- The flywheel of an impact wrench's clutch. It carries a rocking dog that strikes the output shaft once a turn.
- Datum: the tool's axis; z = 0 at the cage's front face; +Y toward the dog.
- Room: housing bore 39.4 mm, z = -0.2 to 40.0.
- Runs in front on the anvil's 17.44 mm journal, z = -0.1 to 6.6, and behind on the drive cam's 14.94 mm hub, z = 31.1 to 38.8.
- Dog: z = 9.2 to 29.4, on a 5.95 mm pin parallel to the axis at Y = 14. Dog and pin weigh about 29 g, centred 12.5 mm off the axis. It needs free room sideways.
- The cam is one piece, 17.3 mm long. Its arm lies at z = 25.1 to 31.1. It has to enter from the side and then slide back. Opposite the dog, it and the anvil stay within 9.5 mm of the axis.
- Blow: 12 kN on the pin, centred at z = 16, either way.
- Up to about 10,000 rpm, in oil. 8,000 a year.

A flywheel wants its mass far out, so the cage fills the bore: 38.6 mm across, with 0.4 mm clear all round, and 38.8 mm long.

Two plates, 9 and 7.5 mm thick, hold the pin at both ends. The front one is nearer the blow and takes about 7.6 kN, or 142 MPa on the 6 mm hole. The hole keeps 2.25 mm of wall to the 17.5 mm front bore and 2.3 mm to the outside.

The window between the plates is 22.3 mm long, so the 17.3 mm cam goes in sideways. One bridge joins the plates, opposite the dog and 12.9 mm from the axis. Its 22 g at 15.5 mm roughly balances the dog.

The shape is investment cast in 42CrMo4, which saves milling the window out of solid. It is tempered to 45 HRC, for toughness, since nothing strikes the cage itself. The two bearing bores and the pin's holes are ground after hardening.

CAD program (OpenSCAD, mm):

```openscad
// Hammer cage.

$fn = 96;

CAGE_D = 38.6;
CAGE_L = 38.8;
WINDOW = [9, 31.3];
BRIDGE_Y = -12.9;
CAGE_FRONT_BORE = 17.5;
CAGE_REAR_BORE = 15;
PIN_Y = 14;
PIN_HOLE = 6;

CHAMFER = 0.8;
WINDOW_FILLET = 1.5;
eps = 0.01;

module window() {
    translate([0, BRIDGE_Y, WINDOW[0]])
        rotate([90, 0, 90])
            linear_extrude(height = 2 * CAGE_D, center = true)
                offset(r = WINDOW_FILLET)
                    offset(delta = -WINDOW_FILLET)
                        square([CAGE_D, WINDOW[1] - WINDOW[0]]);
}

// Two plates, joined by a bridge that balances the dog.
module cage_body() {
    r = CAGE_D / 2;
    difference() {
        rotate_extrude()
            polygon([
                [0, 0],
                [r - CHAMFER, 0],
                [r, CHAMFER],
                [r, CAGE_L - CHAMFER],
                [r - CHAMFER, CAGE_L],
                [0, CAGE_L]
            ]);
        window();
    }
}

difference() {
    cage_body();

    translate([0, 0, -eps])
        cylinder(d = CAGE_FRONT_BORE, h = WINDOW[0] + 2 * eps);

    translate([0, 0, -eps])
        cylinder(d = CAGE_REAR_BORE, h = CAGE_L + 2 * eps);

    translate([0, PIN_Y, -eps])
        cylinder(d = PIN_HOLE, h = CAGE_L + 2 * eps);
}
```
